We need the first reduction gear behind a small toy motor. It turns on a fixed steel stud of 2 mm.

Heights are from the face of the boss that holds the stud. The stud's head is 3.2 mm across and 0.8 high, with its underside at 3.1. The motor's acetal pinion has 10 teeth, module 0.5, profile shift +0.3, and stands 10.5 from the stud at −0.1 to 2.5. The wheel to be driven is acetal too: 46 teeth, shift −0.3, 15.5 from the stud, at 2.0 to 3.5.

The motor runs at 9,500 rpm and gives 3.2 mN m when stalled, which happens if the train jams. The bearing is greased at the factory. Quantity: 100,000 a year.

The two centre distances settle the teeth: 32 on the wheel and 16 on the pinion. The gear runs at about 2,970 rpm.

Both neighbours are acetal, so I mould this one in PA6; unlike plastics wear better together. Wheel and pinion are one piece, with both sets of teeth in the same mould plate so that they stay concentric. The wheel is shifted −0.3 and the pinion +0.3 to suit their mates.

The wheel is 1.5 mm thick. The stud's head stands at the height of the driven wheel, so it has to lie inside the pinion: a recess of 3.5 mm, 1.0 deep, well within the 7 mm root circle. That leaves 0.2 mm of play at each end. The bore is 2.1.

At stall the pinion's teeth carry 3.2 × 3.2 / 4 = 2.6 N. Over the 1.5 mm in mesh that is about 10 MPa.

CAD program (build123d, mm):

```python
"""First gear. Takes the motor's pinion and drives the second gear; its stud's head is sunk in the pinion.

z = 0 is the wheel's lower face, 0.2 above the face of the stud's boss; the pinion points up.
The places named _X count from a plane 15.3 below the boss's face.
"""

import math
from build123d import *

RIB_DRAFT = 0.6
GAP = 0.3  # end play between moulded faces
RUN = 0.2
SNUG = 0.1
LEAD = 0.3  # lead-in chamfer
SHAFT_D = 2.0
MODULE, PRESSURE_ANGLE, SHIFT, BACKLASH = 0.5, 20, 0.3, 0.12
FIRST_TEETH = 32
FIRST_PINION = 16
LIGHT_FACE = 1.5


def polar(radius, angle, about=(0, 0)):
    """A place at a radius, so many degrees from +Y toward -X."""
    return about[0] - radius * math.sin(math.radians(angle)), about[1] + radius * math.cos(math.radians(angle))


SHIFT_TRAVEL = 4.0
SHIFT_GEAR_X = 9.7
WHEEL_X = SHIFT_GEAR_X + LIGHT_FACE + SHIFT_TRAVEL + GAP
STUD_HEAD_D = 3.2
STUD_HEAD_H = 0.8
STUD_X = 18.4


def level(height):
    return height if isinstance(height, Plane) else Plane.XY.offset(height)


def disc(d, height, *places):
    """Circles of diameter d at a height, or on a plane."""
    with BuildSketch(level(height)) as sketch:
        with Locations(*(places or [(0, 0)])):
            Circle(d / 2)
    return sketch.sketch


def shape(corners, height, inset=0.0):
    """A polygon; a third number rounds that corner."""
    with BuildSketch(level(height)) as sketch:
        Polygon(*(corner[:2] for corner in corners), align=None)
        for corner in corners:
            if len(corner) > 2:
                fillet(sketch.vertices().sort_by_distance((*corner[:2], 0))[0], corner[2])
        if inset:
            offset(amount=-inset, kind=Kind.INTERSECTION)
    return sketch.sketch


def toothed(teeth, shift, height, backlash=BACKLASH / 2, top=1.0, phase=0.0):
    """An involute gear's outline, with a tooth on +Y unless phase turns it."""
    pitch, pressure = MODULE * teeth / 2, math.radians(PRESSURE_ANGLE)
    base, root, tip = pitch * math.cos(pressure), pitch - MODULE * (1.25 - shift), pitch + MODULE * (top + shift)

    def half(radius):
        roll = math.acos(min(base / radius, 1))
        thickness = MODULE * (math.pi / 2 + 2 * shift * math.tan(pressure)) - backlash
        return math.degrees(thickness / (2 * pitch) + math.tan(pressure) - pressure - math.tan(roll) + roll)

    low, step, edges = max(base, root), 360 / teeth, []
    for angle in (phase + k * step for k in range(teeth)):
        for way in (-1, 1):
            edges.append(Edge.make_three_point_arc(*(polar(r, angle + way * half(r)) for r in (low, (low + tip) / 2, tip))))
            if low > root:
                edges.append(Edge.make_line(*(polar(r, angle + way * half(r)) for r in (root, low))))
        edges.append(Edge.make_line(polar(tip, angle - half(tip)), polar(tip, angle + half(tip))))
        edges.append(Edge.make_line(polar(root, angle + half(root)), polar(root, angle + step - half(root))))
    with BuildSketch(level(height)) as sketch:
        add(Face(Wire(edges)))
    return sketch.sketch


def turned(profile, at=(0, 0)):
    """A round body from its half section (radius, height, and a corner's radius if any)."""
    plane = Plane((*at, 0), x_dir=(1, 0, 0), z_dir=(0, -1, 0))
    return Solid.revolve(shape(profile, plane).face(), 360, Axis((*at, 0), (0, 0, 1)))


def bore(d, mouth, end, *places, land=None):
    """Cuts holes from height mouth to height end, with a lead-in at the mouth. A deep one is straight for its land, and has draft beyond."""
    inward, depth = math.copysign(1, end - mouth), abs(end - mouth)
    side = [(d / 2, depth)] if land is None else [*([(d / 2, land)] if land else []), (d / 2 - (depth - land) * math.tan(math.radians(RIB_DRAFT)), depth)]
    for at in places or [(0, 0)]:
        add(turned([(r, mouth + inward * z) for r, z in [(0, 0), (d / 2 + LEAD / 2, 0), (d / 2, LEAD), *side, (0, depth)]], at), mode=Mode.SUBTRACT)


def double_gear(teeth, face, pinion_teeth, pinion_l, shaft_d):
    """A wheel with a pinion on one side, loose on its shaft."""
    start = face if pinion_l > 0 else 0
    with BuildPart() as part:
        extrude(toothed(teeth, -SHIFT, 0), face)
        extrude(toothed(pinion_teeth, SHIFT, start, top=0.9), pinion_l)
        bore(shaft_d + SNUG, start + pinion_l, face - start)
    return part.part


top = STUD_X + STUD_HEAD_H - WHEEL_X
with BuildPart() as part:
    add(double_gear(FIRST_TEETH, LIGHT_FACE, FIRST_PINION, top - LIGHT_FACE, SHAFT_D))
    extrude(disc(STUD_HEAD_D + GAP, top), -STUD_HEAD_H - RUN, mode=Mode.SUBTRACT)

result = part.part
```
